A servo motor needs a middle body, 171 mm long, that grips the stator and joins both ends. Datum: front end on the axis, z rearward, y up, in mm.
- Stator: steel ring 125.11 across, z 34 to 89; hold 27 N m at 110 °C.
- Front flange: spigot 125.98 x 7, with an O-ring; M5 screws reach in 12.5 at (±41.5, ±57) and (±57, ±41.5); 3 mm dowel at (30, -62.5).
- Rear shield: spigot 123.98 x 7, with an O-ring; M5 screws reach in 9.5 at (±39, ±57); dowel at (-30, -62.5).
- Power connector: seat at y 69, x 22.5, z 150.5; M2.5 screws 20 apart; 17 mm lead hole.
- Inside: M4 earth screw at radius 55.5, 135 degrees, z 152; lead guard seated 9 from the rear, with a 2.4 mm fin at 135 degrees.
- M10 bolts on a 165 circle are tightened along the corners.
- IP65; 4,000 yearly.

The section is the same from end to end, so I extrude it in 6063-T6, saw it and bore it from both ends. It needs no draft. The flat at y 69 seats the connector, and corner notches 48 mm from the centre planes let bolts and tools pass.

A shrink fit holds the stator. The seat is 124.91 mm, 0.2 under the ring. At 110 °C about 0.07 mm is left; with a 6.5 mm wall on a stiff ring that is about 4 MPa, or over 400 N m at a friction of 0.1. The bore drops to 122 mm at z 89 as a stop, with a small relief ahead of it for the stack's corner.

An inner rib, 10 mm wide, comes with the extrusion. It takes the earth screw, and a 2.6 mm keyway in it guides the guard's fin. It is bored away ahead of z 112 and behind z 152. The screw holes are blind, so water can't follow the threads inside.

CAD program (build123d, mm):

```python
"""Housing. z = 0 is its front end; stations (names in _AT, and EARTH_RIB_FROM) count from the motor's mounting face, 28 mm ahead of it."""

import math
from build123d import *

HOUSING_AT = 28
SHIELD_AT = 199
TOP, FLAT, LOBE, NOTCH = 69, 35.5, 62.5, 48
BARREL_R, NOTCH_R, EDGE_R = 70, 7, 2
SMALL_R = 1.5
LEAD_IN = 0.5
EDGE_BREAK = 0.3  # on cut edges that a hand meets
THREAD = {2.5: (0.45, 2.05, 2.9), 3: (0.5, 2.5, 3.4), 4: (0.7, 3.3, 4.5), 5: (0.8, 4.2, 5.5), 8: (1.25, 6.8, 9)}
DRILL_POINT = 118
SCREW_NEAR, SCREW_FAR = 41.5, 57
FRONT_SPIGOT_D = 126
REAR_SPIGOT_D = 124
SPIGOT = 7
SPIGOT_SEAT = 8
DOWEL = 3
DOWEL_IN = 6
DOWEL_PRESS = 0.02
FRONT_DOWEL, REAR_DOWEL = (30, -62.5), (-30, -62.5)
HOUSING_L = SHIELD_AT - HOUSING_AT
HOUSING_BORE, STATOR_LEAD = 122, 22
STATOR_SHRINK = 0.2  # on the closed ring of teeth: it goes on at 200 C with 0.3 of play; 0.07 is left at 110 C, which holds over 400 N m, and the wall bears 110 MPa at -25 C
EARTH_RIB_R, EARTH_RIB_W, EARTH_RIB_FROM, EARTH_AT = 49, 10, 140, 180  # extruded in the bore, and bored away before and behind these stations
EARTH_R, EARTH_ANGLE, EARTH_TAP = 55.5, 135, (4, 8.5, 10.5)
KEYWAY_W, KEYWAY_R = 2.6, 51  # in the rib; it clocks the lead guard
FRONT_TAP, REAR_TAP = (5, 14.5, 17), (5, 11.5, 14)  # size, depth of thread, depth of drill
SHIELD_SCREW_XY = (39, 57)
TEETH = 12
STACK = 55
STACK_AT = 62
STACK_END_AT = STACK_AT + STACK
STATOR_D = 125
JOINT_PRESS = 0.03  # each yoke is this much wider than its twelfth of the circle, so the ring bears on its joints and closes at 125.11
STATOR_SEAT_D = round(STATOR_D + TEETH * JOINT_PRESS / math.pi - STATOR_SHRINK, 2)
GUARD_T = 1.8
GUARD_PIP = 0.2
GUARD_SEAT = SPIGOT + GUARD_T + GUARD_PIP
POWER_AT = 178.5
CONNECTOR_OFF = 22.5
BASE_SCREWS = 20
BASE_TAP = (2.5, 6, 7.2)
LEAD_HOLE = 17


def polar(r, angle):
    return r * math.cos(math.radians(angle)), r * math.sin(math.radians(angle))


def tan(angle):
    return math.tan(math.radians(angle))


def four(x, y):
    return [(x, y), (-x, y), (-x, -y), (x, -y)]


FLANGE_SCREWS = four(SCREW_NEAR, SCREW_FAR) + four(SCREW_FAR, SCREW_NEAR)
BASE_HOLES = four(BASE_SCREWS / 2, BASE_SCREWS / 2)


def outline(corners, plane=Plane.XY, grow=0):
    """A sketch through corners (x, y) or (x, y, radius), grown all round."""
    with BuildSketch(plane) as sketch:
        Polygon(*[c[:2] for c in corners])
        for x, y, radius in (c for c in corners if len(c) == 3):
            fillet(sketch.vertices().sort_by_distance((x, y, 0))[0], radius)
        if grow:
            offset(amount=grow)
    return sketch.sketch


def section(*corners):
    """A half section through (radius, z), to be revolved about Z."""
    return outline(corners, Plane.XZ)


def ring(bore, outside, z0, z1):
    return section((bore / 2, z0), (outside / 2, z0), (outside / 2, z1), (bore / 2, z1))


def tangent(radius, x, y):
    """The angle at which a line from (x, y) touches the barrel."""
    return math.degrees(math.atan2(y, x) - math.acos(radius / math.hypot(x, y)))


def body_corners(barrel=BARREL_R, foot=LOBE, foot_r=EDGE_R):
    up, down = tangent(barrel, LOBE, NOTCH), tangent(barrel, foot, NOTCH)
    apex = polar(barrel / math.cos(math.radians((up + down) / 2)), (up - down) / 2)
    side = [(FLAT, -TOP, EDGE_R), (NOTCH, -LOBE, EDGE_R), (NOTCH, -NOTCH, NOTCH_R), (foot, -NOTCH, foot_r), (*apex, barrel),
            (LOBE, NOTCH, EDGE_R), (NOTCH, NOTCH, NOTCH_R), (NOTCH, LOBE, EDGE_R), (FLAT, TOP, EDGE_R)]
    return side + [(-x, y, r) for x, y, r in reversed(side)]


def drill_cone(d):
    return d / 2 / tan(DRILL_POINT / 2)


def blind_hole(d, depth, wide=None, wide_depth=None):
    """The room of a drilled hole down from z = 0; its upper part may be tapped or reamed wider."""
    upper = [(wide / 2, 1), (wide / 2, -wide_depth), (d / 2, -wide_depth)] if wide else [(d / 2, 1)]
    with BuildPart() as hole:
        revolve(section((0, 1), *upper, (d / 2, -depth), (0, -depth - drill_cone(d))), Axis.Z)
    return hole.part


def tapped_hole(size, thread, depth):
    return blind_hole(THREAD[size][1], depth, size, thread)


def front_face(z):
    """The face at z that looks forward, with X as on the piece turned over."""
    return Plane((0, 0, z), x_dir=(1, 0, 0), z_dir=(0, 0, -1))


def from_front(z, points):
    return [front_face(z).location * Pos(x, -y) for x, y in points]


def from_rear(z, points):
    return [Pos(x, y, z) for x, y in points]


def top_face(x, z):
    return Plane((x, TOP, z), x_dir=(1, 0, 0), z_dir=(0, 1, 0))


def spigot_seat(d, face, way, depth=SPIGOT_SEAT):
    """The bore for a spigot from the face at z inward, with a 30 degree lead-in for the O-ring."""
    return [(d / 2 + 0.7, face), (d / 2, face + way * 1.2), (d / 2, face + way * depth)]


STATOR_SEAT = [*spigot_seat(FRONT_SPIGOT_D, 0, 1)[:2], (FRONT_SPIGOT_D / 2, STATOR_LEAD), (STATOR_SEAT_D / 2, STATOR_LEAD + 2),
               (STATOR_SEAT_D / 2, STACK_END_AT - HOUSING_AT), (HOUSING_BORE / 2, STACK_END_AT - HOUSING_AT)]
STATOR_RELIEF = (STATOR_D + 0.6, STACK_END_AT - HOUSING_AT - 1.5, STACK_END_AT - HOUSING_AT)  # diameter, from, to
REAR_SEAT = spigot_seat(REAR_SPIGOT_D, HOUSING_L, -1, GUARD_SEAT)
RIB_FROM, RIB_TO = EARTH_RIB_FROM - HOUSING_AT, EARTH_AT - HOUSING_AT


def housing_bore():
    """As extruded, with the rib for the earth screw."""
    outward = (Align.MIN, Align.CENTER)
    with BuildSketch() as bore:
        Circle(HOUSING_BORE / 2)
        with PolarLocations(EARTH_RIB_R, 1, EARTH_ANGLE):
            Rectangle(HOUSING_BORE / 2, EARTH_RIB_W, align=outward, mode=Mode.SUBTRACT)
        fillet([v for v in bore.vertices() if math.dist((v.X, v.Y), polar(EARTH_R, EARTH_ANGLE)) < EARTH_RIB_W], SMALL_R)
        with PolarLocations(0, 1, EARTH_ANGLE):
            Rectangle(KEYWAY_R, KEYWAY_W, align=outward)
        fillet(bore.vertices(Select.LAST), LEAD_IN)
    return bore.sketch


bore = HOUSING_BORE / 2
with BuildPart() as housing:
    extrude(outline(body_corners()), HOUSING_L)
    chamfer(housing.edges().filter_by(Plane.XY), EDGE_BREAK)
    revolve(section((0, 0), *STATOR_SEAT, (bore, RIB_FROM), (0, RIB_FROM)), Axis.Z, mode=Mode.SUBTRACT)
    extrude(Plane.XY.offset(RIB_FROM) * housing_bore(), RIB_TO - RIB_FROM, mode=Mode.SUBTRACT)
    revolve(section((0, HOUSING_L), *REAR_SEAT, (bore, HOUSING_L - GUARD_SEAT), (bore, RIB_TO), (0, RIB_TO)), Axis.Z, mode=Mode.SUBTRACT)
    revolve(ring(HOUSING_BORE, *STATOR_RELIEF), Axis.Z, mode=Mode.SUBTRACT)
    with Locations(*from_front(0, FLANGE_SCREWS)):
        add(tapped_hole(*FRONT_TAP), mode=Mode.SUBTRACT)
    with Locations(*from_rear(HOUSING_L, four(*SHIELD_SCREW_XY))):
        add(tapped_hole(*REAR_TAP), mode=Mode.SUBTRACT)
    with Locations(*from_front(0, [FRONT_DOWEL]), *from_rear(HOUSING_L, [REAR_DOWEL])):
        add(blind_hole(DOWEL - 0.2, DOWEL_IN + 1.5, DOWEL - DOWEL_PRESS, DOWEL_IN), mode=Mode.SUBTRACT)
    with Locations(*from_rear(RIB_TO, [polar(EARTH_R, EARTH_ANGLE)])):
        add(tapped_hole(*EARTH_TAP), mode=Mode.SUBTRACT)
    with Locations(top_face(CONNECTOR_OFF, POWER_AT - HOUSING_AT)):
        Hole(LEAD_HOLE / 2, TOP - NOTCH)
        with Locations(*BASE_HOLES):
            add(tapped_hole(*BASE_TAP), mode=Mode.SUBTRACT)

result = housing.part
```
